The valve coil of our flow controller needs a former for 3,400 turns of 0.112 mm enamelled wire. It stands on a steel plate, the datum for heights, round an 8.0 mm steel post. A steel can encloses it: 19.0 mm bore, 20.6 mm outside, ceiling at 18.0 mm. An 8 x 1 mm O-ring round the post, squeezed to 0.8 mm under that ceiling, holds the former down. The can's wall has one slot, 6 mm wide and 3 mm high from the plate, for the connections. Outside the can, two terminal pins of 0.6 x 7 mm, 3 mm apart, must each show 4 mm for soldering. Leave 0.4 mm between winding and can for tape. The coil makes 1 W and may reach about 90 °C; the air round it is dry, indoors. Yearly need: 5,000.

The former must insulate the wire from post and plate, stay stiff at 90 °C and stand brief soldering at its pins. Glass-filled PBT does that, and moulding gives the spool and its terminal tab in one shot.

The height is 17.2 mm, which leaves the O-ring its 0.8 mm. Cheeks of 18.7 mm clear the can by 0.15 mm a side. On a 10.1 mm hub the winding room is 14.8 mm long, and 4.05 mm deep up to the tape. The copper, 33.5 mm², fills 56% of it.

The bore tapers from 8.45 to 8.15 mm, to leave its core pin.

The upper cheek is 0.8 mm thick. The foot is 1.6 mm, because it runs out through the slot as a 5.8 mm wide tab and holds the pins. They sit 3 mm deep in 0.56 mm holes, a press fit that ends just outside the can. A groove 0.8 mm deep takes both wire ends out beneath the winding.

The part in FreeCAD (millimetres):

```python
"""Bobbin."""

import FreeCAD as App
import Part
from FreeCAD import Vector

GUIDE_D = 8
CAN_SLOT = (6, 3)
BOBBIN_D = 18.7
BOBBIN_HUB = 10.1
BOBBIN_LONG = 17.2
FOOT = 1.6
CHEEK = 0.8
TAB_REACH = 13.5
TAG_D = 0.6
TAG_PITCH = 3
TAG_IN = 3

foot = Part.makeCylinder(BOBBIN_D / 2, FOOT)
hub = Part.makeCylinder(BOBBIN_HUB / 2, BOBBIN_LONG - CHEEK - FOOT, Vector(0, 0, FOOT))
cheek = Part.makeCylinder(BOBBIN_D / 2, CHEEK, Vector(0, 0, BOBBIN_LONG - CHEEK))

tab_wide = CAN_SLOT[0] - 0.2
tab = Part.makeBox(tab_wide, TAB_REACH - BOBBIN_HUB / 2, FOOT, Vector(-tab_wide / 2, -TAB_REACH, 0))

body = foot.multiFuse([hub, cheek, tab]).removeSplitter()
body = body.cut(Part.makeCone((GUIDE_D + 0.45) / 2, (GUIDE_D + 0.15) / 2, BOBBIN_LONG))

# both ends of the wire lie in this groove
groove = Part.makeBox(1, TAB_REACH - BOBBIN_HUB / 2 - 0.1, FOOT / 2, Vector(-0.5, -TAB_REACH, FOOT / 2))
body = body.cut(groove)

for x in (-TAG_PITCH / 2, TAG_PITCH / 2):
    body = body.cut(Part.makeCylinder((TAG_D - 0.04) / 2, TAG_IN, Vector(x, -TAB_REACH, FOOT / 2), Vector(0, 1, 0)))

result = body.removeSplitter()
Part.show(result)
```
